Air for a chiller's condenser, an estimated 425 m³/h, enters through an opening in the front panel. We want a cover for it that lets the air in, keeps a 12 mm finger out, and comes off from the front once a month.

All positions are from the opening's centre, seen from the front. The opening is 216 wide and 184 high. The panel is tapped M4 at 116 to each side, 84 below and 96 above. A foam dust mat, 4 mm thick, is glued to the cover's back, sits in the opening and is washed with it.

Neighbours on the panel: a hatch from 124 to the right, a knob from 128 to the left, screw heads up to 97 below, a display window from 117 above.

1,500 a year.

Open area and finger safety pull against each other, and long narrow slots serve both. Each is 4 mm wide, a third of the finger, and 55 mm long. Ninety-nine of them open 21,400 mm², 54 % of the opening, so the air passes at 0.118 / 0.0214 = 5.5 m/s.

The slots stand 6.5 mm apart, in three rows of 33. Between rows, 7 mm of sheet runs across; without these bars the 2.5 mm strips would be 179 mm long and easily bent when the mat is washed.

The plate is flat 1.21 mm steel, 244 × 198 mm, punched and then powder-coated, since it is in sight and gets wet. It laps the opening by 14 mm at the sides, where the four 4.5 mm screw holes lie clear of the slots. Plain screws are enough for a cover that comes off monthly.

The part in FreeCAD (millimetres):

```python
"""Grille, in the chiller's coordinates: the opening's centre is at x = 26, z = 120, and the panel's face at y = 547.

Seen from the front, +x points to the left and +z up.
"""

import FreeCAD as App
import Part
from FreeCAD import Vector

Y = Vector(0, 1, 0)
DEPTH = 547
T = 1.21
RIM = 26
CLEAR_M4 = 4.5
INTAKE, GRILLE = ((-82, 28), (134, 212)), ((-96, 24), (148, 222))  # corners in x and z

GRILLE_SCREWS = [Vector(x, DEPTH + T, z) for x in (GRILLE[0][0] + 6, GRILLE[1][0] - 6) for z in (RIM + 10, GRILLE[1][1] - 6)]


def slot(length, width):
    """An upright slot cutter, centred on the y axis, that runs along y through the plate."""
    r = width / 2
    h = length / 2 - r
    a, b = Vector(-r, 0, -h), Vector(-r, 0, h)
    c, d = Vector(r, 0, h), Vector(r, 0, -h)
    outline = Part.Wire([
        Part.LineSegment(a, b).toShape(),
        Part.Arc(b, Vector(0, 0, h + r), c).toShape(),
        Part.LineSegment(c, d).toShape(),
        Part.Arc(d, Vector(0, 0, -h - r), a).toShape(),
    ])
    cutter = Part.Face(outline).extrude(Y * (T + 2))
    cutter.translate(Y * -1)
    return cutter


def pierce(places, d):
    return [Part.makeCylinder(d / 2, 14, p - Y * 7, Y) for p in places]


(x0, z0), (x1, z1) = GRILLE
plate = Part.makeBox(x1 - x0, T, z1 - z0, Vector(x0, DEPTH, z0))

cx, cz = [(a + b) / 2 for a, b in zip(*INTAKE)]
opening = slot(55, 4)
slots = [
    opening.translated(Vector(cx + (i - 16) * 6.5, DEPTH, cz + (j - 1) * 62))
    for i in range(33)
    for j in range(3)
]

result = plate.cut(slots + pierce(GRILLE_SCREWS, CLEAR_M4))
Part.show(result)
```
